- A strut between a drone's landing frame and the clamp on its lance. Two are fitted, as a V.
- Ends: it is screwed to two metal tabs, about 3 mm thick, that are parallel but on opposite faces of it: the upper tab lies on top of the strut, the lower one beneath it. Each has a 6 mm hole for an M5 screw; the holes are 491 mm apart.
- At the upper tab the other strut's hole is only 30 mm away, and the two spread from there at 20° each side of the middle.
- Load: 300 N of push on a hard landing, less in tension.
- The lower end sits near the ground; rain and wash water run down it.
- 120 a year.

A strut with flat joints at both ends can be a single piece: tube with its ends pressed flat and pierced. That saves welded lugs and needs only a simple press tool. The alloy follows from the pressing. 3003-H14 folds flat, where hard 6061-T6 would crack along the edges.

The tube is 14 by 1.5 mm. Pinned over 491 mm its round part buckles at π² × 69,000 × 1,167 / 491² = 3.3 kN, eleven times the load. The flats are the softer part, so I keep them to 32 mm and blend them into the round over 17 mm.

A flat comes out 3 mm thick and 21 mm wide, which fits beside its neighbour at the upper tab. The 5.5 mm holes are 10 mm from the ends.

Water that gets in must get out, so a 3 mm hole pierces the lower wall 28 mm above the bottom flat. A little water stays below it. Powder coat protects the outside.

CAD program (CadQuery, mm):

```python
"""Lance brace."""

import math
import cadquery as cq

CLEAR = {3: 3.4, 4: 4.5, 5: 5.5, 6: 6.6}  # ISO 273 clearance holes
PLATE_T = 4.76
SKID_D = 25
BAR_D = 20
CROSSBAR_Z = 251
TIE_BAR_X = 303
CLAMP_BACK = 4
LANCE_D = 25
LANCE_CLAMP_X = 776
LANCE_CLAMP_H = LANCE_D / 2 + CLAMP_BACK
LANCE_Z = CROSSBAR_Z + BAR_D / 2 + PLATE_T + LANCE_CLAMP_H
BRACE_D, BRACE_WALL, BRACE_SLOPE, BRACE_Y, BRACE_FLAT, BRACE_END = 14, 1.5, 25, (180, 15), 32, 10
STRIP_T = 3.04
STRIP_R = 4
TAB_HOLE = 20


def sin(degrees):
    return math.sin(math.radians(degrees))


def cos(degrees):
    return math.cos(math.radians(degrees))


def at(place, *point):
    """A point of a placed piece, in the coordinates that it is placed in."""
    return cq.Vector((place * cq.Location(point)).toTuple()[0])


def tab(angle):
    """Where the tab of a bent strip starts."""
    return cq.Location((0, 0, STRIP_T + STRIP_R), (0, 1, 0), -angle) * cq.Location((0, 0, -STRIP_T - STRIP_R))


YOKE = cq.Location((LANCE_CLAMP_X - 15, 0, LANCE_Z - LANCE_CLAMP_H), (0, 1, 0), 180)
BRACE_PLANE = YOKE * tab(BRACE_SLOPE) * cq.Location((TAB_HOLE, 0, STRIP_T + BRACE_WALL))
LUG_FOOT = cq.Location(
    cq.Plane(origin=(TIE_BAR_X - STRIP_T / 2, 0, (SKID_D + BAR_D) / 2), xDir=(0, 0, 1), normal=(1, 0, 0))
)
LUG_EYE = at(BRACE_PLANE.inverse * LUG_FOOT * tab(90 - BRACE_SLOPE), TAB_HOLE, 0, -BRACE_WALL)
LUG_RISE = LUG_EYE.z / cos(BRACE_SLOPE)
BRACE_RUN = LUG_EYE.x - LUG_RISE * sin(BRACE_SLOPE)
BRACE_SPAN = math.hypot(BRACE_RUN, BRACE_Y[0] - BRACE_Y[1])
BRACE_VENT = BRACE_SPAN - 40


def make_lance_brace():
    """A tube with both ends pressed flat. X runs down it from the upper end, and +Z is its lower side."""
    length, flat_w, blend = BRACE_SPAN + 2 * BRACE_END, math.pi * (BRACE_D - BRACE_WALL) / 2 + BRACE_WALL, 1.2 * BRACE_D

    def transition(tip, inward, inset):
        """The blend from the flat to the round tube, inset from its outside."""
        return (
            cq.Workplane("YZ", origin=(tip + inward * BRACE_FLAT, 0, 0))
            .slot2D(flat_w - 2 * inset, max(2 * (BRACE_WALL - inset), 0.1))
            .workplane(offset=inward * blend)
            .slot2D(BRACE_D - 2 * inset + 0.1, BRACE_D - 2 * inset + 0.02)
            .loft()
        )

    brace = (
        cq.Workplane("YZ", origin=(BRACE_FLAT + blend, 0, 0))
        .circle(BRACE_D / 2)
        .circle(BRACE_D / 2 - BRACE_WALL)
        .extrude(length - 2 * (BRACE_FLAT + blend))
    )
    for tip, inward in ((0, 1), (length, -1)):
        flat = (
            cq.Workplane("YZ", origin=(tip, 0, 0))
            .slot2D(flat_w, 2 * BRACE_WALL)
            .extrude(inward * BRACE_FLAT)
        )
        bolt_hole = (
            cq.Workplane("XY", origin=(tip + inward * BRACE_END, 0, -BRACE_WALL))
            .circle(CLEAR[5] / 2)
            .extrude(2 * BRACE_WALL)
        )
        brace = (
            brace.union(transition(tip, inward, 0))
            .cut(transition(tip, inward, BRACE_WALL))
            .union(flat)
            .cut(bolt_hole)
        )
    vent = cq.Workplane("XY", origin=(BRACE_VENT, 0, 0)).circle(3 / 2).extrude(BRACE_D)  # vent and drain
    return brace.cut(vent)


result = make_lance_brace()
```
